- Drives the swing axis of a robot arm from its servo motor.
- Datum: the shoulder of the motor's shaft, distances measured toward the shaft's end.
- Shaft: 22 mm across, ending at 49 mm, with a 6 mm parallel key and an M8 thread in its end. A cap with a 22 mm spigot, 10 mm long, is drawn up by that thread.
- Mating gear: module 2, 96 teeth, 20° pressure angle, 125 mm from the shaft's axis, teeth from 57 to 77 mm. The ratio wanted is about 3.3.
- Backlash of the pair 0.06 mm, shared equally.
- Torque 9.55 N m steady, 28.7 N m peak, both ways, up to 3,000 rpm, in grease.
- The casting leaves a bore of 70 mm around it.
- 600 needed yearly.

A centre distance of 125 mm at module 2 leaves 125 − 96 = 29 teeth, a ratio of 3.31. Over the tips that is 62 mm, with 4 mm to the casting all round.

The mating teeth begin 8 mm beyond the shaft's end, so the pinion is a long sleeve of 79 mm. It seats on the shaft's shoulder, and its open end takes the cap's spigot. A hub 36 mm across carries the overhang: about 1,050 N of tooth force, 18 mm past the shaft's end, gives only 5 MPa in it.

The teeth are 24 mm wide and overlap the gear by 2 mm on each side, so small errors in height don't shorten the contact.

Peak force along the pitch circle is 28.7 / 0.029 = 990 N. Hardened and tempered 42CrMo4 carries that, so the teeth are finish-hobbed, with no quench or grinding after. The keyway runs the full length of the bore, 2.8 mm deep.

The part in CadQuery (millimetres):

```python
"""Pinion 1. Its toothed end is z = 0, 79 mm from the shoulder of the motor's shaft; z runs back toward that shoulder."""

import math
import cadquery as cq

LEAD_IN = 0.5  # chamfer on pilots and seats
KEYS = {4: (1.5, 1.8), 5: (2, 2.3), 6: (2.5, 2.8), 12: (3, 3.3)}  # DIN 6885, by width: height over the shaft, depth in the hub
BACKLASH = 0.06  # of a mesh; half of it comes off the teeth of each gear

module, teeth = 2, 29
width, hub, length = 24, 36, 79
bore, key = 22, 6


def polar(r, angle):
    return r * math.cos(math.radians(angle)), r * math.sin(math.radians(angle))


pitch_r = module * teeth / 2
base_r, root_r, tip_r = pitch_r * math.cos(math.radians(20)), pitch_r - 1.25 * module, pitch_r + 1.1 * module


def flank(r, way):
    roll = math.acos(min(base_r / r, 1))
    half_tooth = (math.pi * module / 2 - BACKLASH / 2) / (2 * pitch_r) + math.tan(math.radians(20)) - math.radians(20) - math.tan(roll) + roll
    return polar(r, 180 / teeth + way * (180 / teeth - math.degrees(half_tooth)))


low = max(base_r, root_r + 0.1)
radii = [low + (tip_r - low) * (k / 6) ** 1.5 for k in range(7)]

gap = (
    cq.Workplane("XY")
    .moveTo(*flank(root_r, -1))
    .lineTo(*flank(low, -1))
    .spline([flank(r, -1) for r in radii[1:]], includeCurrent=True)
    .lineTo(*flank(tip_r, 1))
    .spline([flank(r, 1) for r in radii[-2::-1]], includeCurrent=True)
    .lineTo(*flank(root_r, 1))
    .close()
    .extrude(width)
    .val()
)
gaps = cq.Workplane("XY").polarArray(0, 0, 360, teeth).eachpoint(lambda loc: gap.moved(loc))

keyway_floor = bore / 2 + KEYS[key][1]  # from the axis
keyway = cq.Workplane("XY").box(keyway_floor, key, length, centered=(False, True, False))

gear = (
    cq.Workplane("XY")
    .circle(module * (teeth + 2) / 2)
    .extrude(width)
    .faces(">Z")
    .edges()
    .chamfer(LEAD_IN)
    .faces(">Z")
    .workplane()
    .circle(hub / 2)
    .extrude(length - width)
    .faces(">Z")
    .workplane()
    .hole(bore)
    .faces("<Z or >Z")
    .edges()
    .chamfer(LEAD_IN)
)

result = gear.cut(gaps).cut(keyway)
```
